In a pocket-size building-block scooter, this part ties both sides of the chassis together and holds the steering column's pivot down. We need 200,000 a year.

Distances run along its axis from the scooter's centre plane:
- Pivot eye: from -3.9 to 3.9 mm, with a cross-shaped hole.
- Frame sides: from 20.1 to 27.9 mm each way, with round 4.9 mm holes. Inside, a relief moves the first support out to 20.9 mm.
- Spacer beams: from 28.1 to 35.9 mm each way, with cross-shaped holes.
- Turning wheels: inner faces at 36.1 mm. Keep clear of them.

The cross holes are 5.0 mm across, with slots 1.77 to 1.78 mm wide at mid-length. The part must pass through the round holes and grip in the cross holes, pushed in by hand. A child's push on the handle pulls the eye upward with 30 N. Indoor use.

The part is a plain cross-shaped bar, 4.8 mm across, so it passes the 4.9 mm round holes with 0.1 mm to spare. Its arms are 1.8 mm wide, which gives 0.02 to 0.03 mm of grip in the slots.

Bending decides the material. 30 N in the middle of 41.8 mm gives 30 x 41.8 / 4 = 314 N mm. With a second moment of 17 mm⁴, that is 314 x 2.4 / 17 = 44 MPa. ABS bears about 42 MPa and would fail; acetal bears about 60 MPa and slides into the holes more easily. The bar still bows by up to about 1 mm, which a toy can accept.

It is injection moulded in a two-plate mould. The length is 71.4 mm, so each end stops at 35.7 mm, inside the spacer's face and 0.4 mm from the wheel. The arms' tips taper over the last 0.4 mm at both ends to find the holes, and all corners of the section have a 0.3 mm radius.

CAD program (FreeCAD, mm):

```python
"""Chassis axle. Runs from spacer to spacer, through both short sides of the frame and the foot of a pivot eye"""

import FreeCAD as App
import Part
from FreeCAD import Vector

PITCH = 8.0
PLAY = 0.2  # a piece is this much shorter than the modules that it fills
AXLE_D, AXLE_ARM, AXLE_FILLET, AXLE_LEAD = 4.8, 1.8, 0.3, 0.4
CHASSIS_AXLE = 9


def span(modules):
    return modules * PITCH - PLAY


def cross(start, end, across, arm):
    """A cross axle or hole along z, with every corner rounded."""
    length = end - start
    bar_x = Part.makeBox(2 * across, arm, length, Vector(-across, -arm / 2, start))
    bar_y = Part.makeBox(arm, 2 * across, length, Vector(-arm / 2, -across, start))
    # the seam of the round lies between two arms
    bore = Part.makeCylinder(across / 2, length, Vector(0, 0, start))
    bore.rotate(Vector(0, 0, 0), Vector(0, 0, 1), 45)
    body = bar_x.fuse(bar_y).removeSplitter().common(bore).removeSplitter()
    corners = [
        e for e in body.Edges
        if e.BoundBox.ZLength > length / 2
        and min(abs(e.CenterOfMass.x), abs(e.CenterOfMass.y)) > arm / 4
    ]
    return body.makeFillet(AXLE_FILLET, corners)


def cross_shaft(start, end):
    """A length of cross axle along z, with a lead-in at both ends."""
    rim = AXLE_D / 2 + AXLE_LEAD
    tip = rim - 2 * AXLE_LEAD
    profile = Part.makePolygon([
        Vector(0, 0, start),
        Vector(tip, 0, start),
        Vector(rim, 0, start + 2 * AXLE_LEAD),
        Vector(rim, 0, end - 2 * AXLE_LEAD),
        Vector(tip, 0, end),
        Vector(0, 0, end),
        Vector(0, 0, start),
    ])
    # turned so that the seam lies between two arms
    profile.rotate(Vector(0, 0, 0), Vector(0, 0, 1), 45)
    blank = Part.Face(profile).revolve(Vector(0, 0, 0), Vector(0, 0, 1), 360)
    return cross(start, end, AXLE_D, AXLE_ARM).common(blank).removeSplitter()


reach = span(CHASSIS_AXLE) / 2 - PLAY  # its ends, gate scar and all, stay clear of the wheels

result = cross_shaft(-reach, reach)
Part.show(result)
```
